When a disinfection robot backs into its dock, this piece takes one pole of the 29.4 V, 14 A charging current from a sprung dock contact, in air that carries hydrogen peroxide mist; 400 are needed a year. Measured from the floor of its plastic pocket, which is 40.4 x 11.4 mm with 3.2 mm corners, the robot's skin ends 6 mm out, and the contact face must stand 4 mm beyond that. Two M3 screws come through the floor, 12 mm to either side of the middle, and reach at most 6 mm past it; round one of them a brass sleeve, 5 mm outside and 3.2 mm inside, brings the current to the back.

The face has to stand 10 mm above the pocket's floor, so I cut the whole contact from 10 mm copper plate. One solid piece has no joint between the sleeve and the dock. The current crosses the sleeve's ring of 11.6 mm², which is only 1.2 A/mm².

The outline is 40 x 11 mm with 3 mm corners and leaves 0.2 mm all round in the pocket. A water jet cuts it without tooling; most lasers fail at 10 mm of copper, which reflects the beam.

Both M3 threads are tapped from the back, 7 mm deep in 8.5 mm holes. The screws reach 6 mm, so they cannot bottom, and 1.5 mm of copper stays closed in front of each hole, or 0.75 mm at the tip of the drill's point. The dock therefore meets an unbroken face. Bare copper would tarnish in the peroxide mist, so the piece is tumbled and nickel plated, 8 µm thick.

The model, in build123d:

```python
"""Charging contact. Its back is z = 0."""

from build123d import *

CONTACT_W = 40
CONTACT_H = 11
CONTACT_R = 3
CONTACT_T = 10
CONTACT_SCREW_X = 12
CONTACT_TAP = 7
CONTACT_DRILL = 8.5
ON = (Align.CENTER, Align.CENTER, Align.MIN)

with BuildPart() as contact:
    with BuildSketch():
        RectangleRounded(CONTACT_W, CONTACT_H, CONTACT_R)
    extrude(amount=CONTACT_T)
    with GridLocations(2 * CONTACT_SCREW_X, 0, 2, 1):  # M3
        Cylinder(1.5, CONTACT_TAP, align=ON, mode=Mode.SUBTRACT)
        Cylinder(1.25, CONTACT_DRILL, align=ON, mode=Mode.SUBTRACT)

result = contact.part
```
